Two identical conductors, half a turn apart, form the insect-killing grid of an outdoor lantern, at about 1,000 V to each other, so 400,000 are needed a year. Measured from the circuit board's face (z = 0), each starts in a crimp barrel for 0.13 mm² whose mouth is at z = 9.5, radius 19.6 and -20°. It then climbs anticlockwise, seen from above, through notches 0.9 mm high on eight fins 45° apart, with floors at radius 19.4, rising 6 mm a turn from z = 10.5 at 0° for seven and a quarter turns, and is tied off on a 2 mm peg that points outward at z = 55.2 and ends at radius 21.3; it gets wet and is rinsed.

A bare live wire in rain should not rust, so I use stainless steel 304. A diameter of 0.4 mm has a section of 0.126 mm², which suits the crimp barrel, and it drops freely into a 0.9 mm notch. With the second wire halfway between its turns, 2.6 mm of air remains between the two.

The wire is about 0.9 m long and is bent as it is laid into the notches. It leaves the barrel as a straight upright tail that reaches 3.7 mm down inside, then turns into the helix with a 0.6 mm centreline radius.

At the top it runs under the peg and wraps round it twice, 0.5 mm further out each time, so the turns lie side by side and end before the peg does. This end carries no joint: it only has to hold.

CAD program (CadQuery, mm):

```python
"""Grid wire. Up from its crimp pin, round the former in the notches, and twice round its peg."""

from math import atan, cos, pi, radians, sin, tan
import cadquery as cq

FINS = 8
NOTCH_R = 19.4
WIRE_D, GRID_LEAD, GRID_Z, GRID_END = 0.4, 6, 10.5, 7 * 360 + 90  # two wires side by side, so turns lie half a lead apart
PEG_D = 2
WRAP_LEAD = 0.5
WRAP_TURNS = 2
GRID_R, WRAP_R = NOTCH_R + WIRE_D / 2, (PEG_D + WIRE_D) / 2
PEG_Z = GRID_Z + GRID_LEAD * GRID_END / 360 + WRAP_R
WIRE_BEND_R = 0.6
FOOT_AT = -18
FOOT_Z = 9.5
BARREL_L = 4
WIRE_END_Z = FOOT_Z - BARREL_L + 0.3


def polar(r, angle):
    return r * cos(radians(angle)), r * sin(radians(angle))


def spoke(angle, r, across):
    """A place r out along a spoke, and to its left."""
    (x, y), (dx, dy) = polar(r, angle), polar(across, angle + 90)
    return x + dx, y + dy


GRID_TAILS = [spoke(FOOT_AT + a, GRID_R, -WIRE_BEND_R) for a in (0, 180)]


def on_grid(angle):
    """The first grid wire's centre, at an angle round the former."""
    return cq.Vector(*polar(GRID_R, angle), GRID_Z + GRID_LEAD * angle / 360)


def on_wrap(angle):
    """The wire's centre, at an angle round its peg."""
    x, z = WRAP_R * sin(radians(angle)), WRAP_R * cos(radians(angle))
    return cq.Vector(-x, GRID_R + WRAP_LEAD * angle / 360, PEG_Z - z)


start, slope = on_grid(FOOT_AT), atan(GRID_LEAD / (2 * pi * GRID_R))
end, knee = [cq.Vector(*GRID_TAILS[0], z) for z in (WIRE_END_Z, start.z - WIRE_BEND_R / tan(pi / 4 - slope / 2))]
coil = [on_grid(a) for a in range(0, GRID_END + 1, 360 // FINS)]
wrap = [on_wrap(a) for a in range(90, 360 * WRAP_TURNS + 1, 90)]

run = [cq.Edge.makeLine(end, knee)]
for point in (start, *coil, *wrap):
    run.append(cq.Edge.makeTangentArc(run[-1].endPoint(), run[-1].tangentAt(1), point))

result = (
    cq.Workplane("XY", origin=end.toTuple())
    .circle(WIRE_D / 2)
    .sweep(cq.Wire.assembleEdges(run), transition="transformed")
)
```
